The lid of a rover's equipment cabinet is held open by a gas spring. Its lower end needs an anchor in the corner between the cabinet's end wall and a ledge.

From that corner:
- the spring's pivot lies 14.5 mm from the wall and 10.5 mm above the ledge, which is 30.5 mm wide;
- the pivot is a shoulder screw with an M6 thread and a lock nut behind; the spring's eye is 16 mm across, its middle 5.1 mm from the anchor's face;
- lid shut, the spring pushes toward the wall with about 130 N; with the lid open it is the lid's only stop, and 100 N at the lid's edge pulls it with 370 N, 22° upward.

Wall and ledge are steel and can be welded to. Dry inside; 25 a year.

Two steel faces meet at the anchor point, so a small flat plate welded to both will do, with no foot or bend. It is laser-cut from 3 mm S235.

The plate fills the corner: 30.5 mm along the ledge, its full width, and 22.5 mm up the wall. Its top is 12 mm above the pivot. The free upper corner is rounded to 10 mm, since hands reach past it.

A 6.6 mm hole takes the M6 thread, and the screw's shoulder clamps on the plate's face. The spring's eye turns close beside that face and 2.5 mm above the ledge, so the weld fillet on the ledge must be no higher than 2 mm.

The spring pulls 6.6 mm beside the plate's middle, so it bends it: 370 N × 6.6 mm = 2.4 N m. Across the hole, 15.9 mm of width is left, which gives about 110 MPa with the direct pull, even if the weld on the ledge is ignored. Yield is 235 MPa.

The model, in build123d:

```python
"""Stay lug. Stands in the corner of ledge and end wall; its hole is the origin, X points away from the wall and Y up."""

from build123d import *

CLEAR = {3: 3.4, 4: 4.5, 5: 5.5, 6: 6.6, 8: 9, 10: 11, 12: 13.5}  # clearance holes
BEAM = (30, 50, 4, 8)
BEAM_Z0 = 103
BEAM_Z1 = BEAM_Z0 + BEAM[1]
OUTRIGGER_T = 10
DECK_Z = BEAM_Z1 + OUTRIGGER_T
BOX_X = (-82, 368)
SHEET = 1.5
STRIP_T = 3
BOX_Z0 = DECK_Z + STRIP_T - 0.5
FLOOR_Z = BOX_Z0 + SHEET
STAY_FOOT = Vector(-66, 358)
STAY_LUG_T = 3
BATTERY = (290, 216, 160)
TRAY_T = 2
PAD_T = 8
BATTERY_Z0 = FLOOR_Z + TRAY_T + PAD_T
SHELF_T = 3
SHELF_Z0 = BATTERY_Z0 + BATTERY[2] + 5.5
SHELF_Z1 = SHELF_Z0 + SHELF_T
LEDGE_X = -50
LEDGE_T = 2
DOWN = (Align.CENTER, Align.CENTER, Align.MAX)


def outline(points, plane=Plane.XY):
    """A sketch through points (u, v) or (u, v, corner radius)."""
    with BuildSketch(plane) as sketch:
        with BuildLine():
            Polyline([p[:2] for p in points], close=True)
        make_face()
        for u, v, *radius in points:
            if radius and radius[0]:
                fillet(sketch.vertices().sort_by_distance((u, v, 0))[0], radius[0])
    return sketch.sketch


def holes(points, d, plane=Plane.XY, depth=None):
    """Holes square to a plane: through all, or to a depth under it."""
    with Locations(*[plane.location * Pos(*p) for p in points]):
        Cylinder(d / 2, depth or 2000, align=DOWN if depth else Align.CENTER, mode=Mode.SUBTRACT)


def plate(points, t, z=0):
    extrude(outline(points, Plane.XY.offset(z)), t, dir=(0, 0, 1))


LEDGE_Z = SHELF_Z1 + LEDGE_T

x0, x1, z0 = BOX_X[0] + SHEET - STAY_FOOT.X, LEDGE_X - STAY_FOOT.X, LEDGE_Z - STAY_FOOT.Y
with BuildPart() as part:
    plate([(x0, z0), (x1, z0), (x1, 12, 10), (x0, 12)], STAY_LUG_T)
    holes([(0, 0)], CLEAR[6])

result = part.part
```
